The gripper of a palletizing robot lifts cartons by suction. This plate carries the cups and leads the vacuum to them.

Datum: the plate's middle, with x across and y along. Below hang 54 cups with 40 mm lips and G1/4 stems, 9 mm of thread each, in 6 rows 54 mm apart in x and 9 places 45 mm apart in y. Above lies a flat lid of 310 x 400 mm over a foam gasket. Its M6 screws stand at x = 108 either side with y = 45 and 175 either side, at x = 0 with y = 175 either side, and at x = 54 either side with y = 150 either side. The lid's vacuum port opens at x = 130, y = 112. A sensor looks down through the plate at x = -108, y = 22.5.

Cartons weigh up to 100 kg. The plate rides at the end of a long arm, so mass counts. 150 a year.

The plate is both manifold and structure. Aluminium 6061-T6 keeps it light and takes threads. The outline, 310 x 400 mm, just covers the outer lips and matches the lid.

Vacuum runs in open channels milled into the top, which the lid closes, so no deep cross-drilling or plugs are needed. Six channels, 16 mm wide and 8 mm deep, each run over one row of nine cups. A seventh at y = 112 joins them under the lid's port.

The thickness is 18 mm: 8 mm of channel leaves 10 mm for the stems' 9 mm of thread. Fourteen M6 threads, 12 mm deep, stand between the channels. They are blind, with 3 mm left below the drill, so no air comes up along a screw. Air that comes down past a screw's head, through the lid, is kept out of the channels by the gasket on the metal round each thread. The 18 mm sight hole lies between two channels with 10 mm of metal to each.

The model, in build123d:

```python
"""Cup plate."""

from build123d import *

X, Y, Z = Vector(1, 0, 0), Vector(0, 1, 0), Vector(0, 0, 1)


def grid(xs, ys):
    return [(x, y) for x in xs for y in ys]


def row(count, pitch, middle=0.0):
    return [middle + pitch * (k - (count - 1) / 2) for k in range(count)]


def both(value):
    return -value, value


PITCH = {3: 0.5, 4: 0.7, 5: 0.8, 6: 1, 8: 1.25, 10: 1.5, 12: 1.75, 16: 2, 20: 2.5}
G14 = 13.16
EDGE_BREAK = 0.25  # on the cut edges that a hand meets, where the piece is too large for the tumbler
CONDUIT_THREAD = 36
CUP_PITCH = (54, 45)
CUP_XS, CUP_YS = row(6, CUP_PITCH[0]), row(9, CUP_PITCH[1])
BAR_SCREWS = grid(both(CUP_PITCH[0]), both(150))
LID_SCREWS = grid(both(2 * CUP_PITCH[0]), (-175, -45, 45, 175)) + grid((0,), both(175))
PAD_W = 310
PAD_D = 400
CUP_PLATE_T = 18
CHANNEL_W, CHANNEL_DEPTH = 16, 8
VACUUM_PORT = (130, 112)
SIGHT = (-2 * CUP_PITCH[0], CUP_PITCH[1] / 2)
SIGHT_D = 18


def at(x, y, z, up=Z, along=None):
    """A place whose z points along up."""
    return Location(Plane((x, y, z), x_dir=along or (Y if up.X else X), z_dir=up))


def boss(d, height, face=Location(), points=((0, 0),), mode=Mode.ADD):
    with Locations(face), Locations(*points):
        Cylinder(d / 2, abs(height), align=(Align.CENTER, Align.CENTER, Align.MIN if height > 0 else Align.MAX), mode=mode)


def drill(d, depth, face, points=((0, 0),)):
    boss(d, -depth, face, points, Mode.SUBTRACT)


def tap(d, depth, face, points):
    """Blind thread, drilled three pitches deeper."""
    drill(d, depth, face, points)
    drill(d - PITCH[d], depth + 3 * PITCH[d], face, points)


def circles(d, points=((0, 0),)):
    with Locations(*points):
        Circle(d / 2, mode=Mode.SUBTRACT)


def break_edges(piece, size, covered=CONDUIT_THREAD):
    """Chamfers the sharp outside edges; holes up to the diameter covered lie under screws, glands and fittings. A size of 0 leaves the piece as cut."""
    if not size:
        return
    sides = {}
    for face in piece.faces():
        for edge in face.edges():
            sides.setdefault(edge, []).append(face.normal_at(edge @ 0.5))
    hidden = lambda edge: edge.is_closed and edge.radius <= covered / 2
    sharp = lambda edge, a, b: a.cross(b).dot(edge % 0.5) > 0.5
    chamfer([edge for edge, normals in sides.items() if not hidden(edge) and sharp(edge, normals[0], normals[-1])], size)


def channels():
    """Ends of the vacuum channels: one over each row of cups, and one across, under the vacuum port."""
    return [((x, CUP_YS[0]), (x, CUP_YS[-1])) for x in CUP_XS] + [((CUP_XS[0], VACUUM_PORT[1]), (CUP_XS[-1], VACUUM_PORT[1]))]


edge = EDGE_BREAK

with BuildPart() as plate:
    with BuildSketch():
        RectangleRounded(PAD_W, PAD_D, 5)
        circles(G14, grid(CUP_XS, CUP_YS))
        circles(SIGHT_D, [SIGHT])
    extrude(amount=CUP_PLATE_T)
    break_edges(plate, edge)
    with BuildSketch(Plane.XY.offset(CUP_PLATE_T)):
        for a, b in channels():
            SlotCenterPoint((Vector(a) + Vector(b)) / 2, b, CHANNEL_W)
    extrude(amount=-CHANNEL_DEPTH, mode=Mode.SUBTRACT)
    tap(6, 12, at(0, 0, CUP_PLATE_T), LID_SCREWS + BAR_SCREWS)

result = plate.part
```
